A small catamaran needs a backbone along the top of each hull, to tie the deck to the cross frame and take the carrying handles. Four are needed a year.

Distances run aft from the deck's forward tip, in mm:

- The deck is flat and 1,450 long. M5 screws come up through it on the centreline in pairs 40 apart, centred at 322, 590, 900 and 1,180.
- Cross beams 20 high meet the inboard side at 185, 660, 780, 1,100 and 1,250.
- Two handles sit on top, centred at 340 and 1,240, each with M5 screws 94 apart.
- A hatch edge lies flush in the deck, 2.5 inboard of the centreline, from 366 to 544. The rail must overlap it by at least 5.
- When the boat is carried, take 300 N midway between the handles.
- Fittings will be moved and added during the boat's life. Salt water and sun.

Fittings arrive from below, from the side and from above at some twenty places, and more will follow. Slot profile takes M5 nuts anywhere along all four faces, so the rail needs no drilled holes. I use anodised aluminium 6063-T6, 20 × 20 mm with 6 mm slots, which matches the beams' height.

For carrying, 300 N midway over 900 mm gives 300 × 900 / 4 = 67,500 N mm. The section modulus is about 730 mm³, so the stress is 92 MPa, against a yield of about 170 MPa.

The rail is 1,350 mm long. Placed 55 mm behind the deck's tip, it covers every fitting and stops 45 mm short of the stern. Its half width of 10 mm overlaps the hatch edge by 7.5 mm.

Two square saw cuts make the piece, and the same one fits both hulls.

The model, in CadQuery:

```python
"""Deck rail, along z. Its forward end is at z = 0, 55 aft of the deck's tip."""

import cadquery as cq

bar, bar_corner, bar_core = 20, 1, 4.2
slot = [(3.1, 10), (3.1, 8.2), (5.5, 8.2), (5.5, 6.6), (2.8, 3.9), (-2.8, 3.9), (-5.5, 6.6), (-5.5, 8.2), (-3.1, 8.2), (-3.1, 10)]
rail_length = 1350

p = (
    cq.Workplane("XY")
    .rect(bar, bar)
    .extrude(rail_length)
    .edges("|Z")
    .chamfer(bar_corner)
    .faces(">Z")
    .workplane()
    .hole(bar_core)
)

groove = cq.Workplane("XY").polyline(slot).close().extrude(rail_length)
for angle in (0, 90, 180, 270):
    p = p.cut(groove.rotate((0, 0, 0), (0, 0, 1), angle))

result = p
```
